- Sliding catch that holds a 300 g rail-mounted device on one lip of a 35 mm rail.
- Datum: y 0 at the wall of the device's rail recess, positive outwards; z 0 at the latch's underside, positive towards the rail's front.
- Rail lip: edge at y −0.15, 1 thick, rear face at z 4.3. Pressing the device on must push the latch aside; afterwards it should not slide along the rail.
- Channel in a polyamide foot: 12.2 wide up to y 4.8. From there to the foot's end, at y 27.27 beside the groove, it is 7.9 wide, with a groove 12.2 wide from z 2.6 to 5 at that end; mould draft narrows the groove to 11.8 wide from z 2.8 to 4.8 at y 4.8.
- Fitted from the recess side. Must not fall out either way; travel 3.
- Coil spring, 3 across, axis at z 3, from y 1.8 to a fixed abutment 2.6 wide at y 15.8; 5.5 N closed, 12 N open.
- Released with a flat screwdriver beyond the foot's end.
- 100,000 a year.

The latch slides on polyamide and has to spring into place, and acetal does both well. It is injection moulded with one parting under the wings and a core for the spring's groove.

The nose reaches 2.5 mm past the recess wall, so 3 mm of travel clears the lip. A ramp on its underside turns the push onto the rail into sliding. Behind the flat land a slope rises 0.6 mm over 1 mm; the spring pushes it under the lip and wedges the device against sliding.

The 11.6 mm head meets the channel's step at y 4.8, which ends the outward travel. The wings run in the groove and end in two barbed arms that snap out past the foot's end and stop the inward travel. Each arm is 1 mm thick, free over 7.5 mm, and bends 0.9 mm at the groove's narrow inner end: 1.5 × 1 × 0.9 / 7.5² = 2.4 % strain, acceptable for acetal once. An eye of 4.4 × 2 mm outside the foot takes the screwdriver.

The part in CadQuery (millimetres):

```python
"""Rail latch. Origin: under the latch, at the wall of the rail recess."""

import cadquery as cq

PLAY = 0.15
LENGTH = 90
RECESS = 35.3
RAIL_Z = 5.5
RAIL_SLOT = 1.2
LATCH_W = 7.6
LATCH_WINGS = 11.6
LATCH_L = 32.3
LATCH_REACH = 2.5
LATCH_Z, LATCH_FLOOR, WING_Z, LATCH_H, LATCH_HEAD = 0.2, 1.4, 2.9, 4.7, 1.8
LATCH_SPRING = dict(wire=0.5, outer=3, active_coils=16, free_length=16.5, fitted_length=14, ends="closed")
LATCH_NOSE = RAIL_Z - RAIL_SLOT - LATCH_Z
LATCH_WEDGE = (-1.5, -0.5)  # behind the nose's flat land, a slope wedges the rail's lip

catch = (LENGTH - RECESS) / 2 - 0.05
groove = LATCH_SPRING["outer"] / 2 + PLAY

# ramped nose
nose = (
    cq.Workplane("YZ")
    .polyline([(0.4, 0), (LATCH_HEAD, 0), (LATCH_HEAD, LATCH_H), (LATCH_WEDGE[1], LATCH_H), (LATCH_WEDGE[0], LATCH_NOSE),
               (-LATCH_REACH, LATCH_NOSE), (-LATCH_REACH, LATCH_NOSE - 0.9)])
    .close()
    .extrude(LATCH_WINGS / 2, both=True)
)

# floor, with the eye for a screwdriver
eye = (
    cq.Workplane("XY", origin=(0, LATCH_L - 3.2, 0))
    .rect(4.4, 2)
    .extrude(LATCH_FLOOR)
    .edges("|Z")
    .fillet(0.4)
)
floor = (
    cq.Workplane("XY", origin=(0, LATCH_HEAD, 0))
    .box(LATCH_W, LATCH_L - LATCH_HEAD, LATCH_FLOOR, centered=(True, False, False))
    .edges("|Z and >Y")
    .fillet(1.5)
    .cut(eye)
)

side = (
    cq.Workplane("XY", origin=(groove, LATCH_HEAD, 0))
    .box(LATCH_W / 2 - groove, catch - LATCH_HEAD, WING_Z, centered=False)
)

# wings, ending in barbed arms
out, arm = LATCH_WINGS / 2, LATCH_W / 2 + 1
wing = (
    cq.Workplane("XY", origin=(0, 0, WING_Z))
    .polyline([(groove, LATCH_HEAD), (out, LATCH_HEAD), (out, catch), (out + 1, catch), (out + 1, catch + 0.6), (out - 0.2, catch + 2.5),
               (arm, catch + 2.5), (arm, catch - 7.5), (LATCH_W / 2, catch - 7.5), (LATCH_W / 2, catch), (groove, catch)])
    .close()
    .extrude(LATCH_H - WING_Z)
)

latch = (
    nose.union(floor)
    .union(side)
    .union(side.mirror("YZ"))
    .union(wing)
    .union(wing.mirror("YZ"))
)

result = latch
```
